The upper run of a robot's rubber track arches over a block that keeps it tight. You are to design that block. Lengths are along the track.

The track touches it only with its guide horns: anodised aluminium, 13 mm long, 62 mm wide and about 60 mm apart. Two M8 holes, 46 mm apart across the track, open in each horn's inner end. Their inner ends follow an arc of 1,184 mm radius and pass at up to 0.95 m/s.

1. A bracket below has a flat top, 44 mm long and 13 mm thick, lying 18 mm under the horns at mid-length. Two clearance holes for M6 go through it there, 32 mm apart across the track.
2. The bracket lifts the block to set the tension.
3. At the track's peak pull, with the block raised by its full 32 mm, it is pressed down with about 410 N. The track then slopes down from it at about 13° on both sides.
4. There is mud, grit and water, and no lubrication.
5. It wears, so it must be cheap and quick to change.
6. Two per robot, 80 a year.

Metal horns slide over this block dry, so I make it of acetal, which needs no grease and doesn't mind water. It is milled from plate: at 80 a year a mould isn't worth having.

With horns 60 mm apart, a length of 120 mm leaves 55 mm of crown between the rounded tops of the end ramps. The gap between two horns is 60 − 13 = 47 mm, so there is always a horn bearing on it. The top is crowned to a 1,000 mm radius, slightly rounder than the horns' own path. A plain R10 at the ends would be too short a lead. At full lift the track's 13° slope brings the next horn's leading edge in 10 to 12 mm below the crown, where an R10 is almost upright, and it would knock. So each end has a ramp instead, 30 mm long and falling 15 mm, with rounded corners. Once the crown has worn by 2 mm, the horns come in up to 14 mm below its first height, and still meet the ramp, which runs straight to 14.9 mm below it. At 56 mm wide, one horn bears on 13 × 56 = 728 mm², less 100 mm² for its two holes, so 410 N gives 0.65 MPa. As one horn hands over to the next, each has only about 4 mm on the crown: 2 × 4 × 56 = 448 mm², less about 30 mm² for holes, which gives 1 MPa for a moment. That is mild for acetal, but at speed it makes heat, so wear needs a test.

Two M6 screws come up from the bracket, side by side at mid-length. Their tips end 6 mm below the crown. The tapped holes end 2 mm below it, and when one shows, the shoe is due for change.

The model, in CadQuery:

```python
"""Tensioner shoe: X along the track, Y up from the bracket's flat top, Z across the track."""

from math import acos, atan2, cos, degrees, dist, hypot, radians, sin
import cadquery as cq


def polar(r, angle, about=(0, 0)):
    return about[0] + r * cos(radians(angle)), about[1] + r * sin(radians(angle))


def tangents(circles):
    """The straight runs round circles (x, y, r) taken anticlockwise."""
    runs = []
    for (x0, y0, r0), (x1, y1, r1) in zip(circles, circles[1:] + circles[:1]):
        normal = degrees(atan2(y1 - y0, x1 - x0) - acos((r0 - r1) / hypot(x1 - x0, y1 - y0)))
        runs.append((polar(r0, normal, (x0, y0)), polar(r1, normal, (x1, y1)), normal))
    return runs


def wrap(circles):
    """The outline that runs round these circles."""
    runs = tangents(circles)
    outline = cq.Workplane("XY").moveTo(*runs[-1][1])
    for (x, y, r), (_, arrive, a0), (leave, end, a1) in zip(circles, runs[-1:] + runs[:-1], runs):
        if dist(arrive, leave) > 1e-6:
            sweep_angle = (a1 - a0) % 360
            outline = outline.threePointArc(polar(r, a0 + sweep_angle / 2, (x, y)), leave)
        outline = outline.lineTo(*end)
    return outline.close()


PITCH = {3: 0.5, 4: 0.7, 5: 0.8, 6: 1, 8: 1.25, 10: 1.5, 12: 1.75}

SHOE_T, SHOE_LENGTH, SHOE_WIDTH, SHOE_R = 18, 120, 56, 1000
TENSIONER_T = 13
SCREW_D, SCREW_LENGTH = 6, 25

end = SHOE_LENGTH / 2

# A ramp at each end, 30 long and falling 15, leads the horns on at full lift
shoe = wrap([
    (-end, 0, 0),
    (end, 0, 0),
    (end - 2, 1.3, 2),
    (end - 32.5, SHOE_T - 10.35, 10),
    (0, SHOE_T - SHOE_R, SHOE_R),
    (32.5 - end, SHOE_T - 10.35, 10),
    (2 - end, 1.3, 2),
]).extrude(SHOE_WIDTH / 2, both=True)

# Tapped holes, which run four pitches past the screws' tips
tap_depth = SCREW_LENGTH + 4 * PITCH[SCREW_D] - TENSIONER_T
taps = (
    cq.Workplane("XZ")
    .pushPoints([(0, -16), (0, 16)])
    .circle(SCREW_D / 2)
    .extrude(-tap_depth)
)

result = shoe.cut(taps)
```
